The hollow rotor shaft of a robot joint drives an oval gear cam at up to 4,040 rpm and 1.5 N m. The cam has no floating coupling, so it must run true. Distances run from the shaft's front end.

- Cam: 28 mm bore over the first 3 mm, four M2 screws on a 23.5 mm circle, thrust up to 100 N either way.
- Outer lip seal: runs on 28 mm, at 4 to 8 mm.
- Ball bearings: 30 mm bore, 37 mm outside, at 9.8 to 13.8 and 36.8 to 40.8 mm.
- Twenty arc magnets: inner radius 21.8 mm, at 26 to 36 mm, inside a 48 mm stator bore. The shaft closes their magnetic circuit.
- Inner seal: 24 mm outside, at 5.2 to 8.2 mm, fitted from the rear.
- An 18 mm tube passes through.
- Encoder hub: 24.4 mm spigot and four M1.6 screws on a 27.2 mm circle. It must clamp the rear bearing's inner ring.
- Grease at the front end; 1,000 a year.

Magnetic flux and a fast seal both call for steel. At 28 mm and 4,040 rpm the lip rubs at 5.9 m/s, so the 42CrMo4 land is induction hardened. It is ground in one holding with both journals, which also makes the cam's pilot run true with the bearings.

The nose is 27.99 mm for the cam and the journals are 30.01 mm for a light press. Shoulders of 31.8 mm locate the bearings. The shaft ends at 40.6 mm, 0.2 mm inside the rear bearing, so the encoder hub pulls against the inner ring.

The magnets sit on a drum with 1.7 mm of wall, against a 0.7 mm lip. The front journal and the stem are hollowed to 1 mm of wall to save mass. The rear bore is 24.4 mm, which lets the inner seal pass to its 24 mm seat.

Inside, both ends need thick metal only around their four threads, so scallops are milled between them.

The part in CadQuery (millimetres):

```python
"""Rotor shaft."""

from math import cos, hypot, radians, sin
import cadquery as cq

PROJECTION = 14.5  # from the joint's output face to the outer ring of its main bearing
RING_L = 14.5
FLANGE_T = 3
EDGE = 0.5  # chamfer on the end faces
LEAD = 0.3  # chamfer at seams, and lead-in of seats and spigots
FINE = 0.2  # broken edge
GEAR_PLAY = 0.01
GLUE_PLAY = 0.04  # on the diameter of bonded seats
TIGHT = 0.01  # on the diameter of bearing journals (k5)
PITCH = {1.6: 0.35, 2: 0.4, 2.5: 0.45, 3: 0.5}
SHAFT_BEARING = (30, 37, 4)  # 6706
SHAFT_SEAL = (28, 35, 4)
TUBE_SEAL = (18, 24, 3)
SPRING_GAP = 1
MESH_AT = 5  # from the output face
CAM_RECESS_H = 2.8
CAM_WEB = 2
CAM_SCREW_R, CAM_SCREW_ANGLES, CAM_DEPTH = 11.75, [45, 135, 225, 315], 3.6
STATOR_BORE = 48
STACK = 10
STATOR_AT = 4
MAGNET_T = 1.8
AIR_GAP = 0.4
DRUM_R = STATOR_BORE / 2 - AIR_GAP - MAGNET_T
DRUM_WALL, SHAFT_WALL, DRUM_LIP = 1.7, 1, 0.7
SHAFT_NOSE_BORE, SHAFT_NOSE_L, SHAFT_BORE = 19, 5.2, 24.4  # the tube's seal goes in from the rear
SHOULDER_D = 31.8
SCALLOP_W, NOSE_SCALLOP, TAIL_SCALLOP = 4, (11.7, 54), (14, 58)  # lighten both ends between their threads: outer radius, arc
BEARING_SPAN = 23  # clear between the two shaft bearings
TAIL_SHORT = 0.2  # the shaft ends inside its rear bearing, so the encoder's hub clamps the inner ring to the shoulder
BOSS_L = 18
SEAL_STOP_L = 0.8
HUB_SCREW_R, HUB_DEPTH = 13.6, 3.3  # the motor's hub is screwed to the shaft's end
RING_Z = PROJECTION
FLEX_Z = RING_Z + RING_L
HOUSING_Z = FLEX_Z + FLANGE_T
CAM_Z = MESH_AT + FINE
SHAFT_Z = CAM_Z + CAM_RECESS_H + CAM_WEB
SHAFT_SEAL_Z = HOUSING_Z - BOSS_L
SPRING_Z = SHAFT_SEAL_Z + SHAFT_SEAL[2] + SEAL_STOP_L
FRONT_BEARING_Z = SPRING_Z + SPRING_GAP
REAR_BEARING_Z = FRONT_BEARING_Z + SHAFT_BEARING[2] + BEARING_SPAN
STATOR_Z = HOUSING_Z + STATOR_AT
MOTOR_HUB_Z = REAR_BEARING_Z + SHAFT_BEARING[2]


def polar(r, angle):
    return r * cos(radians(angle)), r * sin(radians(angle))


def circle_of(r, angles):
    return [polar(r, a) for a in angles]


def chamfered(section):
    """The corners of a half section, given as (radius, z) or (radius, z, chamfer)."""
    points = []
    for k, (r, z, *size) in enumerate(section):
        for other in (section[k - 1], section[(k + 1) % len(section)]) if size else ():
            share = size[0] / hypot(other[0] - r, other[1] - z)
            points.append((r + (other[0] - r) * share, z + (other[1] - z) * share))
        if not size:
            points.append((r, z))
    return points


def drilled_depth(d, thread_depth):
    return thread_depth + 2.5 * PITCH[d]


def tapped(d, depth, points, z, front=False):
    """Tapped holes in a face that looks to the rear or to the front."""
    into = 1 if front else -1
    face = cq.Workplane("XY", origin=(0, 0, z)).pushPoints(points)
    thread = face.circle(d / 2).extrude(into * depth)
    drill = face.circle((d - PITCH[d]) / 2).extrude(into * drilled_depth(d, depth), combine=False)
    return thread.union(drill)


def arc_slots(r, width, arc, angles, start, end):
    inner, outer = r - width / 2, r + width / 2
    slots = cq.Workplane("XY", origin=(0, 0, start))
    for angle in angles:
        a, b = angle - arc / 2, angle + arc / 2
        slots = (
            slots.moveTo(*polar(outer, a))
            .threePointArc(polar(outer, angle), polar(outer, b))
            .tangentArcPoint(polar(inner, b), relative=False)
            .threePointArc(polar(inner, angle), polar(inner, a))
            .tangentArcPoint(polar(outer, a), relative=False)
            .close()
        )
    return slots.extrude(end - start)


SHAFT_L = MOTOR_HUB_Z - TAIL_SHORT - SHAFT_Z
JOURNAL_R = (SHAFT_BEARING[0] + TIGHT) / 2
NOSE_R = (SHAFT_SEAL[0] - GEAR_PLAY) / 2
JOURNAL_FROM = FRONT_BEARING_Z - LEAD - SHAFT_Z
FRONT_SHOULDER = FRONT_BEARING_Z + SHAFT_BEARING[2] - SHAFT_Z
REAR_SHOULDER = REAR_BEARING_Z - SHAFT_Z
DRUM_FROM, DRUM_TO = STATOR_Z - DRUM_LIP - SHAFT_Z, STATOR_Z + STACK - SHAFT_Z
SHAFT_SEAL_TO = SHAFT_NOSE_L + TUBE_SEAL[2] + FINE
SHAFT_SECTION = [
    (SHAFT_NOSE_BORE / 2, 0, LEAD), (NOSE_R, 0, LEAD), (NOSE_R, JOURNAL_FROM), (JOURNAL_R, JOURNAL_FROM, LEAD),
    (JOURNAL_R, FRONT_SHOULDER), (SHOULDER_D / 2, FRONT_SHOULDER), (SHOULDER_D / 2, DRUM_FROM), (DRUM_R + DRUM_LIP, DRUM_FROM, FINE),
    (DRUM_R + DRUM_LIP, DRUM_FROM + DRUM_LIP), (DRUM_R - GLUE_PLAY / 2, DRUM_FROM + DRUM_LIP), (DRUM_R - GLUE_PLAY / 2, DRUM_TO, LEAD),
    (SHOULDER_D / 2, DRUM_TO), (SHOULDER_D / 2, REAR_SHOULDER), (JOURNAL_R, REAR_SHOULDER), (JOURNAL_R, SHAFT_L, FINE),
    (SHAFT_BORE / 2, SHAFT_L, FINE), (SHAFT_BORE / 2, SHAFT_SEAL_TO + EDGE), (TUBE_SEAL[1] / 2, SHAFT_SEAL_TO),
    (TUBE_SEAL[1] / 2, SHAFT_NOSE_L), (SHAFT_NOSE_BORE / 2, SHAFT_NOSE_L)]
SHAFT_HOLLOWS = [  # under the front journal, the stem and the drum: radius, from, to
    (SHAFT_BEARING[0] / 2 - SHAFT_WALL, JOURNAL_FROM + SHAFT_WALL, FRONT_SHOULDER + SHAFT_WALL),
    (SHOULDER_D / 2 - SHAFT_WALL, FRONT_SHOULDER + SHAFT_WALL, DRUM_FROM + SHAFT_WALL),
    (DRUM_R - DRUM_WALL, DRUM_FROM + SHAFT_WALL, DRUM_TO - SHAFT_WALL)]
SCALLOP_ANGLES = [a + 45 for a in CAM_SCREW_ANGLES]


def hollow(r, start, end):
    return cq.Workplane("XY", origin=(0, 0, start)).circle(r).extrude(end - start)


shaft = cq.Workplane("XZ").polyline(chamfered(SHAFT_SECTION)).close().revolve(360, (0, 0, 0), (0, 1, 0))
for room in SHAFT_HOLLOWS:
    shaft = shaft.cut(hollow(*room))
for (r, arc), start, end in ((NOSE_SCALLOP, 0, SHAFT_NOSE_L), (TAIL_SCALLOP, DRUM_TO - SHAFT_WALL, SHAFT_L)):
    shaft = shaft.cut(arc_slots(r - SCALLOP_W / 2, SCALLOP_W, arc, SCALLOP_ANGLES, start, end))
shaft = shaft.cut(tapped(2, CAM_DEPTH, circle_of(CAM_SCREW_R, CAM_SCREW_ANGLES), 0, front=True))
shaft = shaft.cut(tapped(1.6, HUB_DEPTH, circle_of(HUB_SCREW_R, CAM_SCREW_ANGLES), SHAFT_L))

result = shaft
```
